Design the piece that holds a ball bearing in each end of a conveyor's idle drum. The drum turns at 107 rpm on a fixed axle.

- Drum shell: seat 74 mm H7, 15 mm deep from the end. There it steps down to a 70 mm bore, which is free inside.
- Bearing: 6004, 42 mm outside and 12 mm wide. Its inner face must lie level with that step. The outer ring turns with the drum and must not creep in its seat or move further into the drum.
- Axle: 25 mm thick inside the drum; it must pass clear.
- Load: 600 N across the axis at each end.
- Nothing may stand out past the shell's end.
- The joint with the shell need not come apart. The workshop is dry, with wood dust.
- Yearly need: 200.

The load goes round the outer ring as the drum turns, and a loose ring would creep. The bearing seat is therefore bored to 41.98 mm for a light press fit.

The hub itself is pressed into the shell for good. It is turned from S235 with an outside of 74.08 mm h6, so at least 0.03 mm of interference is left at the slackest tolerances. Its inner edge tapers by 0.5 mm over 1.5 mm to start straight. Pressing the hub in closes its bearing seat by up to 0.01 mm, which would make the bearing's fit too tight. The seat is therefore left 0.2 mm small at first and bored to its 41.98 mm once the hub is in the shell.

The rim is 14 mm long. It stops against the shell's step and ends 1 mm inside the drum. The bearing lies 2 mm deeper than the rim's face.

As the bearing's inner face is level with the step, the lip that stops it has to lie beyond. A 54 mm boss reaches 5 mm into the shell's bore for this. Its 37 mm opening leaves a lip 2.5 mm wide behind the outer ring and clears the axle by 6 mm all round.

The hub is zinc plated with the fits masked.

The part in CadQuery (millimetres):

```python
"""Tail hub."""

import cadquery as cq

DRUM_BEARING = (20, 42, 12, 27, 0.6)  # 6004, in the tail drum
BORE_TIGHT = 0.02
EDGE = 0.5
CORNER_R = 0.4
SHELL_SEAT = 74
HUB_L, HUB_BOSS, HUB_LIP, HUB_THROAT, HUB_TIGHT, HUB_LEAD = 14, 54, 5, 37, 0.08, 1.5

HUB_D = SHELL_SEAT + HUB_TIGHT
HUB_SEAT_D = DRUM_BEARING[1] - BORE_TIGHT


def make_tail_hub():
    """Pressed into the shell; housing seat 6004, N7."""
    hub_r, seat_r, boss_r, throat_r = HUB_D / 2, HUB_SEAT_D / 2, HUB_BOSS / 2, HUB_THROAT / 2
    return (
        cq.Workplane("XZ")
        .moveTo(seat_r + EDGE, HUB_L)
        .lineTo(seat_r, HUB_L - EDGE)
        .lineTo(seat_r, CORNER_R)
        .tangentArcPoint((seat_r - CORNER_R, 0), relative=False)
        .lineTo(throat_r, 0)
        .lineTo(throat_r, -HUB_LIP)
        .lineTo(boss_r - EDGE, -HUB_LIP)
        .lineTo(boss_r, -HUB_LIP + EDGE)
        .lineTo(boss_r, -CORNER_R)
        .tangentArcPoint((boss_r + CORNER_R, 0), relative=False)
        .lineTo(hub_r - EDGE, 0)
        .lineTo(hub_r, HUB_LEAD)
        .lineTo(hub_r, HUB_L - EDGE)
        .lineTo(hub_r - EDGE, HUB_L)
        .close()
        .revolve(360, (0, 0, 0), (0, 1, 0))
    )


result = make_tail_hub()
```
